- Closes the top of an upright oil separator and carries all its upper connections.
- Vessel: stainless tube, 101.6 outside and 97.6 bore, to be joined gas-tight for good.
- Datum: the vessel's axis.
- On the axis, a 9.53 mm copper outlet tube leaves upward and is brazed in.
- At y = -40, a 6.35 mm copper drain tube leaves upward. In line with it, a 6.35 mm stainless dip tube hangs below.
- A safety valve with a 13 mm long G1/4 thread and an 18 mm sealing ring stands upright beside the outlet.
- Helium and oil mist at up to 24 bar and about 45 °C; proof test at 30 bar.
- Yearly need: 300.

A flat disc is the simplest end that takes four connections. At 30 bar a 12 mm plate, taken as freely supported, sees 1.24 × 3.0 × (48.8/12)² = 62 MPa. A small hole in the middle doubles that to about 120 MPa, still well under the yield of stainless 304, about 205 MPa.

A 3 mm spigot, 97.3 across, centres the disc in the tube for welding. It also brings the thickness to 15 mm, enough for the whole G1/4 thread. The valve sits at y = 28, opposite the drain.

Brazing sockets have about 0.1 mm of play: 10 deep for the outlet and 8 for the drain. The dip tube's socket is 5 deep from below, which leaves a 2 mm web with a 4.5 mm hole as a stop for both tubes. The disc is turned, then drilled from both sides.

CAD program (FreeCAD, mm):

```python
"""Separator top."""

import FreeCAD as App
import Part
from FreeCAD import Vector

UP = Vector(0, 0, 1)
DOWN = Vector(0, 0, -1)
THREE_EIGHTHS, QUARTER = (9.53, 0.8, 20), (6.35, 0.8, 13)
BRAZE_PLAY, SOCKET, SHORT_SOCKET = 0.1, 10, 8
PASSAGE = {THREE_EIGHTHS: 8}  # drilled under a tube's socket
G_1_4 = (13.16, 1.337)
LEAD_IN = 0.3
CHAMFER = 0.5
VESSEL_WALL = 2
SEPARATOR_R = 50.8
SEPARATOR_LID = 12
SPIGOT = 3
SAFETY_Y = 28
DIP_Y, DIP_SOCKET, DIP_BORE = -40, 5, 4.5


def turn(*profile):
    """Revolves corners (radius, z) about z."""
    points = [Vector(r, 0, z) for r, z in profile]
    face = Part.Face(Part.makePolygon(points + points[:1]))
    return face.revolve(Vector(0, 0, 0), UP, 360)


def socket_drill(size):
    """The stock drill that leaves a tube its brazing gap."""
    return round((size[0] + BRAZE_PLAY) * 20) / 20


def bore(d, depth, mouth, out=UP):
    """A plain hole. The direction out points out of the metal."""
    return Part.makeCylinder(d / 2, depth, mouth - out * depth, out)


def counterbored(d, depth, mouth, out=UP):
    """A hole with a lead-in and a flat floor."""
    lead_in = Part.makeCone(d / 2, d / 2 + LEAD_IN, LEAD_IN, mouth - out * LEAD_IN, out)
    return bore(d, depth, mouth, out).fuse(lead_in)


def separator_end(thickness):
    """A flat end whose shoulder lies on z = 0 and whose spigot points down."""
    r = SEPARATOR_R - VESSEL_WALL - 0.15
    return turn(
        (0, thickness),
        (SEPARATOR_R - 1, thickness),
        (SEPARATOR_R, thickness - 1),
        (SEPARATOR_R, 0),
        (r, 0),
        (r, -SPIGOT + CHAMFER),
        (r - CHAMFER, -SPIGOT),
        (0, -SPIGOT),
    )


OUTLET_MOUTH, DRAIN_MOUTH, SAFETY_MOUTH = (Vector(0, y, SEPARATOR_LID) for y in (0, DIP_Y, SAFETY_Y))
DIP_MOUTH = Vector(0, DIP_Y, -SPIGOT)

top = separator_end(SEPARATOR_LID)
for hole in (
    counterbored(socket_drill(THREE_EIGHTHS), SOCKET, OUTLET_MOUTH),
    bore(PASSAGE[THREE_EIGHTHS], SEPARATOR_LID + SPIGOT, OUTLET_MOUTH),
    counterbored(socket_drill(QUARTER), SHORT_SOCKET, DRAIN_MOUTH),
    counterbored(socket_drill(QUARTER), DIP_SOCKET, DIP_MOUTH, DOWN),
    bore(DIP_BORE, SEPARATOR_LID, DRAIN_MOUTH),
    counterbored(G_1_4[0], SEPARATOR_LID + SPIGOT, SAFETY_MOUTH),  # G1/4
):
    top = top.cut(hole)

result = top.removeSplitter()
Part.show(result)
```
